- An air hose runs from a reel inside a vehicle's cabinet out through the rear wall. It may hang down or be pulled to any side as the vehicle travels. This part leads it out.
- Hose: Ø35, with a sleeve of Ø37 near its end; never bent tighter than a radius of 120 at its axis. A ball of Ø80 at the end must stop at the mouth.
- Inside, the hose arrives from anywhere across the drum, which is centred on the datum, 272 wide between its flanges and wound up to Ø580. Its axle is 405 behind the wall and 197 below the datum, and the hose leaves over its top.
- A bar along the back of the wall has its top at 37 below the datum.
- Wall: 2.5 mm sheet. Datum is the hose's axis at the wall.
- Above, the lid's edge is at 54 and stands 4 out from the wall. Below, doors swing outward with their tops at 122.
- Pull on the hose: up to 300 N.
- 10 a year, with no mould.

Rollers would need bearings and could nip fingers. A fixed trumpet works in every direction, so I turn one from acetal bar, on which the hose slides easily.

- The flare has a radius of 110. With half the hose, its axis bends at 127.5, above the 120 allowed, through 79°. When the hose hangs straight down, its own stiffness has to round off the last 11° at the lip, which is to be tried.
- The rim is Ø236, which passes 4 mm above the opening doors. An 8 mm lip rounds its edge.
- Behind the rim the body tapers to a neck of Ø100 × 6, which slips under the lid's edge.
- The Ø38 bore passes the Ø37 sleeve, and the flare stops the ball. At the back it widens to Ø54 as a funnel for a hose that comes in askew. From the ends of a full drum the hose comes in 118 aside and 69 high over the 324 to the funnel's middle, which is 23°. A straight cone of 19° would miss the bend limit, for the hose would bend over its sharp edges. So the funnel is rounded to a radius of 103 through 23°, which bends the hose's axis at 120.5. With it the spigot reaches 44 behind the wall, and passes 7 above the bar there.
- A Ø60 spigot centres the part in the wall. Four M6 screws on Ø80 enter from inside, 20 deep; 300 N at the mouth, 104 out, loads each of the outer ones with under 300 N.

The part in build123d (millimetres):

```python
"""Hose guide."""

import math
from build123d import *

GUIDE_BORE, GUIDE_D, GUIDE_NECK, GUIDE_CIRCLE, GUIDE_THREAD = 38, 60, (100, 6), 80, 20
GUIDE_BEND, GUIDE_RIM, GUIDE_LIP = 110, (236, 12), 8
PZ = (0, 0, 1)
NZ = (0, 0, -1)
CUT, ON_BASE = Mode.SUBTRACT, (Align.CENTER, Align.CENTER, Align.MIN)


def facing(point, way, x_dir=None):
    """The place at a point whose z looks along way."""
    return Location(Plane(origin=point, x_dir=x_dir, z_dir=way))


def around(diameter, count, start=0):
    return [(diameter / 2 * math.cos(a), diameter / 2 * math.sin(a)) for a in (math.radians(start + 360 * k / count) for k in range(count))]


def bosses(d, length, points, way=PZ, mode=Mode.ADD):
    with Locations(*[facing(p, way) for p in points]):
        Cylinder(d / 2, length, align=ON_BASE, mode=mode)


def holes(d, depth, points, way=NZ):
    bosses(d, depth, points, way, CUT)


GUIDE_SCREWS = around(GUIDE_CIRCLE, 4, 45)
GUIDE_THROAT, FUNNEL_BEND, FUNNEL_ANGLE = -4, 103, 23  # where funnel and flare meet, from the wall; the funnel's radius, and the angle at which the hose may come in
GUIDE_FUNNEL = (FUNNEL_BEND * (1 - math.cos(math.radians(FUNNEL_ANGLE))), FUNNEL_BEND * math.sin(math.radians(FUNNEL_ANGLE)))  # its widening in radius, and its length
GUIDE_BACK = GUIDE_THROAT - GUIDE_FUNNEL[1]  # the spigot's end, from the wall
FLARE = (GUIDE_BORE / 2 + GUIDE_BEND, GUIDE_THROAT)
FLARE_ANGLE = math.degrees(math.acos((FLARE[0] - GUIDE_RIM[0] / 2 + GUIDE_LIP) / (GUIDE_BEND - GUIDE_LIP)))
LIP = (GUIDE_RIM[0] / 2 - GUIDE_LIP, FLARE[1] + (GUIDE_BEND - GUIDE_LIP) * math.sin(math.radians(FLARE_ANGLE)))
HOSE_GUIDE_PROFILE = [(GUIDE_D / 2 - 1, GUIDE_BACK), (GUIDE_D / 2, GUIDE_BACK + 1), (GUIDE_D / 2, 0), (GUIDE_NECK[0] / 2, 0), (GUIDE_NECK[0] / 2, GUIDE_NECK[1]), (GUIDE_RIM[0] / 2, LIP[1] - GUIDE_RIM[1])]

r = GUIDE_BORE / 2
with BuildPart() as guide:
    with BuildSketch(Plane.XZ):
        with BuildLine():
            Polyline((r + GUIDE_FUNNEL[0], GUIDE_BACK), *HOSE_GUIDE_PROFILE, (GUIDE_RIM[0] / 2, LIP[1]))
            CenterArc(LIP, GUIDE_LIP, 0, 180 - FLARE_ANGLE)
            CenterArc(FLARE, GUIDE_BEND, 180 - FLARE_ANGLE, FLARE_ANGLE)
            CenterArc((r + FUNNEL_BEND, GUIDE_THROAT), FUNNEL_BEND, 180, FUNNEL_ANGLE)
        make_face()
    revolve(axis=Axis.Z)
    holes(6, GUIDE_THREAD, [(x, y, 0) for x, y in GUIDE_SCREWS], PZ)
    holes(5, GUIDE_THREAD + 2, [(x, y, 0) for x, y in GUIDE_SCREWS], PZ)

result = guide.part
```
